The rear half of a bench instrument needs a hood that a technician can lift straight off while plugs and hoses stay connected. With x from the front wall, y from the middle and z from the bench, the frame it encloses is 357 mm wide and stands from z 23 to z 203.3, with 2 mm top corners. The hood meets a front cover at x 197.5 and closes on a back plate that ends at x 520. M4 threads wait on the right at (201.8, 69.5), (201.8, 192), (309, 36.5) and (466, 36.5), and on the left at (201.8, 192), (303, 171), (436, 171), (436, 104) and (436, 62). Connectors on the left reach x 420 and z 157. On the right an 80 mm fan, centred at (360, 113.5), stands 4 mm behind the hood, and no finger may reach it. Mains parts lie under the hood, so it must be earthed: a lead with an M4 ring terminal waits under the roof at x 470, y -150, long enough to stay on while the hood is lifted. The outside may be 420 wide and 230 high. Yearly need: 120.

Lifting straight up rules out a closed window round the connectors. The hood is an inverted U, and on its left side the cut-out is open at the bottom. It runs back to x 425 and up to z 163, so the connectors slip out of it.

Two bends in 1.5 mm DC01 make the shape, powder coated against splashes. Outside it is 361 wide and 182 high, with its top 205 above the bench. At 120 a year this needs no tool of its own. It starts 0.2 mm behind the seam's line and ends at x 521, 1 mm past the back plate, which hides that edge.

The width lets the hood slide freely over the frame. At 360 mm outside it would be 360 − 2 × 1.5 = 357 mm wide inside, the same as the frame, and some 0.1 mm of powder on each side would make it 0.2 mm too tight. At 361 mm it is 358 mm wide inside, or 357.8 mm between the coats, which leaves 0.4 mm of play on each side. The front cover's designer is asked to make that 361 mm wide too, so that the seam stays flush.

The vent is cut with the outline: 25 rows at 3.1 mm pitch, each with slots of 13.5, 53 and 13.5 mm. They are only 1.6 high, so fingers stay out, yet together they open 25 × 80 × 1.6 = 3,200 mm² in front of the fan. Nine 4.5 mm holes take the screws.

The powder insulates the hood from its screws, so the earth lead has a stud of its own, M4 and 10 mm long, under the roof at x 470, y -150. It is welded on before coating, and its thread and seat are kept free of powder. A locknut holds the terminal on it.

The model, in CadQuery:

```python
"""Rear cover."""

import cadquery as cq

HALF_W, BOTTOM, TOP, REAR_END = 180.5, 23, 205, 521  # inside, 1 wider than the frame: room for the powder, and 0.4 of play on each side
SHEET = 1.5
INNER = HALF_W - SHEET
SEAM_X, SEAM_GAP = 197.5, 0.4
VENT_X, VENT_Z, VENT_ROWS, VENT_PITCH, VENT_SLOT = 360, 113.5, 25, 3.1, 1.6
VENT_LONG, VENT_SHORT, VENT_WEB = 53, 13.5, 2.7
EARTH_AT, EARTH_STUD = (470, -150), [(5.5, 1), (4, 10)]  # M4 weld stud: diameter of flange and thread, and how far each reaches below the roof
SEAM_SCREW_X = (SEAM_X - 4.3, SEAM_X + 4.3)
FRONT_SCREW_X, LOW_SCREW_Z, HIGH_SCREW_Z = 7.5, 69.5, 192
TRAY_SCREWS = [(309, 36.5), (466, 36.5)]  # x, z on the right
PANEL_SCREWS = [(303, 171), (436, 171), (436, 104), (436, 62)]  # x, z on the left
BASE_SCREW = (144, 27)
RIGHT_SCREWS = [(FRONT_SCREW_X, LOW_SCREW_Z), *[(x, z) for x in SEAM_SCREW_X for z in (LOW_SCREW_Z, HIGH_SCREW_Z)], *TRAY_SCREWS]
LEFT_SCREWS = [(FRONT_SCREW_X, LOW_SCREW_Z), BASE_SCREW, *[(x, HIGH_SCREW_Z) for x in SEAM_SCREW_X], *PANEL_SCREWS]
WINDOW_X, WINDOW_STEP, WINDOW_END, WINDOW_TOP, WINDOW_HIGH = 156, 181, 425, 163, 193  # round the connector panel
CLEAR = {2: 2.4, 2.5: 2.9, 3: 3.4, 4: 4.5, 5: 5.5, 6: 6.6, 8: 9}


def cover(x0, x1):
    """An inverted U with its screw holes, less its share of the connector panel's window."""
    hood = (
        cq.Workplane("XY", origin=(x0, 0, BOTTOM))
        .box(x1 - x0, 2 * HALF_W, TOP - BOTTOM, centered=(False, True, False))
        .edges("|X and >Z")
        .fillet(2 * SHEET)
        .faces("<X or >X or <Z")
        .shell(-SHEET)
    )
    left = cq.Workplane("XZ", origin=(0, HALF_W, 0))
    window = (
        left.polyline([(WINDOW_X, 0), (WINDOW_END, 0), (WINDOW_END, WINDOW_TOP), (WINDOW_STEP, WINDOW_TOP), (WINDOW_STEP, WINDOW_HIGH), (WINDOW_X, WINDOW_HIGH)])
        .close()
        .extrude(SHEET)
        .edges("|Y and (not <Z) and (not >X)")
        .fillet(5)
        .edges("|Y")
        .edges(">X")
        .edges(">Z")
        .fillet(8)
    )
    left_holes = left.pushPoints(LEFT_SCREWS).circle(CLEAR[4] / 2).extrude(SHEET)
    right_holes = cq.Workplane("XZ", origin=(0, -INNER, 0)).pushPoints(RIGHT_SCREWS).circle(CLEAR[4] / 2).extrude(SHEET)
    return hood.cut(window).cut(left_holes).cut(right_holes)


VENT_COLUMNS = [(-(VENT_LONG + VENT_SHORT) / 2 - VENT_WEB, VENT_SHORT), (0, VENT_LONG), ((VENT_LONG + VENT_SHORT) / 2 + VENT_WEB, VENT_SHORT)]

rear = cover(SEAM_X + SEAM_GAP / 2, REAR_END)
for x, length in VENT_COLUMNS:
    rear = rear.cut(
        cq.Workplane("XZ", origin=(VENT_X + x, -INNER, VENT_Z))
        .rarray(1, VENT_PITCH, 1, VENT_ROWS)
        .rect(length, VENT_SLOT)
        .extrude(SHEET)
    )
for d, length in EARTH_STUD:  # welded on before coating; thread and seat stay free of powder
    rear = rear.union(cq.Workplane("XY", origin=(*EARTH_AT, TOP - SHEET)).circle(d / 2).extrude(-length))

result = rear
```
